This plate closes the centre frame of a 16 kg multirotor from above and carries its batteries, electronics and gas cylinder. From the frame's centre, it meets M3 threads 100 and 145 mm out along arms at 45, 135, 225 and 315°, 13 mm either side of each arm's axis, and M4 threads at (±18, ±95), (±18, ±117) and (±100, ±48). Screws with 7.6 mm heads must pass through it at (±20, ±58), oval grommets for 52 × 18 mm openings sit at (±108, 0) with their length along y, and control leads pass at (0, ±38). Two batteries, 138 × 43 mm, lie along x at y = ±99, each under two 20 mm straps at x = ±39. A hard landing presses 380 N down on the plate, which works in dry outdoor air beside a live 50 V board; two are needed a year.

The plate needs bending strength and must not short the board below, so I rout it from 3 mm G10. Two a year justify no tool, and a router cuts every opening in one clamping.

As a 200 mm disc held at the inner arm screws, with 380 N spread over it, it sees 3 × 3.2 × 380 / (8π × 3²) = 16 MPa. Three times that at a hole is still far below G10's 340 MPa. A drifting touchdown twists it harder and needs a test.

The outline is an octagon. Its slanted sides lie 151 mm from the centre, 6 mm beyond the outer arm screws. Along y it reaches ±151 mm, which leaves 7 mm of plate outside the outer strap slots. Each slot is 25 × 4 mm, for a 20 mm strap. Holes of 9 mm pass the 7.6 mm screw heads and their key. Control leads get two 44 × 18 mm slots.

The model, in build123d:

```python
"""Top deck."""

import math
from build123d import *

CLEAR = {3: 3.4, 4: 4.5, 5: 5.5, 6: 6.6}
ARM_ANGLES = (45, 135, 225, 315)
DECK_T = 3
DECK_HALF = 126
DECK_FLAT = 151
NOSE_Y, DECK_CORNER = 151, 6
ROOT_SCREW_Y = 13
CLAMP_STATION, COLLAR_STATION = 100, 145
LEG_BOLTS = [(x, y) for x in (-18, 18) for y in (95, 117)]
HANGER_X, HANGER_TOP_Y = 20, 58
POSTS = [(x, y) for x in (-100, 100) for y in (-48, 48)]
TOP_PORT_X = 108
SIDE_PORT = (52, 18)
STRAP_X = 39
STRAP_W = 20
STRAP_SLOTS = (74, 142)
SLOT_W = 4
DECK_PORTS, DECK_PORT = [(0, -38), (0, 38)], (44, 18)


def polar(r, angle):
    return r * math.cos(math.radians(angle)), r * math.sin(math.radians(angle))


def swing(point, angle):
    c, s = polar(1, angle)
    return point[0] * c - point[1] * s, point[0] * s + point[1] * c


def figure(points, plane=Plane.XY):
    """A closed outline; a point's third number rounds that corner."""
    with BuildSketch() as sketch:
        with BuildLine():
            Polyline([p[:2] for p in points], close=True)
        make_face()
        for p in points:
            if len(p) > 2:
                fillet(sketch.vertices().sort_by_distance((*p[:2], 0))[0], p[2])
    face = sketch.face()
    return plane * (face if face.normal_at().Z > 0 else -face)


ROOT_BOLTS = [swing((r, y), a) for a in ARM_ANGLES for r in (CLAMP_STATION, COLLAR_STATION) for y in (-ROOT_SCREW_Y, ROOT_SCREW_Y)]
SPACERS = [swing(q, a) for a in (0, 180) for q in LEG_BOLTS]
HANGER_BOLTS = [swing((x, HANGER_TOP_Y), a) for a in (0, 180) for x in (-HANGER_X, HANGER_X)]
KEY_HOLE = 9
TOP_HOLES = [(ROOT_BOLTS, CLEAR[3]), (SPACERS + POSTS, CLEAR[4]), (HANGER_BOLTS, KEY_HOLE)]


def deck(half_y):
    """An octagon whose slanted sides carry the arms."""
    diagonal = DECK_FLAT * math.sqrt(2)
    quarter = [(DECK_HALF, diagonal - DECK_HALF), (diagonal - half_y, half_y)]
    half = quarter + [(-x, y) for x, y in reversed(quarter)]
    return figure([(x, y, DECK_CORNER) for x, y in half + [(-x, -y) for x, y in half]])


with BuildPart() as p:
    extrude(deck(NOSE_Y), DECK_T)
    with BuildSketch():
        with Locations(*DECK_PORTS):
            SlotOverall(*DECK_PORT)
        with Locations(*[(x, side * y) for x in (-STRAP_X, STRAP_X) for y in STRAP_SLOTS for side in (-1, 1)]):
            SlotOverall(STRAP_W + SLOT_W + 1, SLOT_W)
        with Locations((TOP_PORT_X, 0), (-TOP_PORT_X, 0)):
            SlotOverall(*SIDE_PORT, rotation=90)
        for places, d in TOP_HOLES:
            with Locations(*places):
                Circle(d / 2)
    extrude(amount=DECK_T, mode=Mode.SUBTRACT)

result = p.part
```
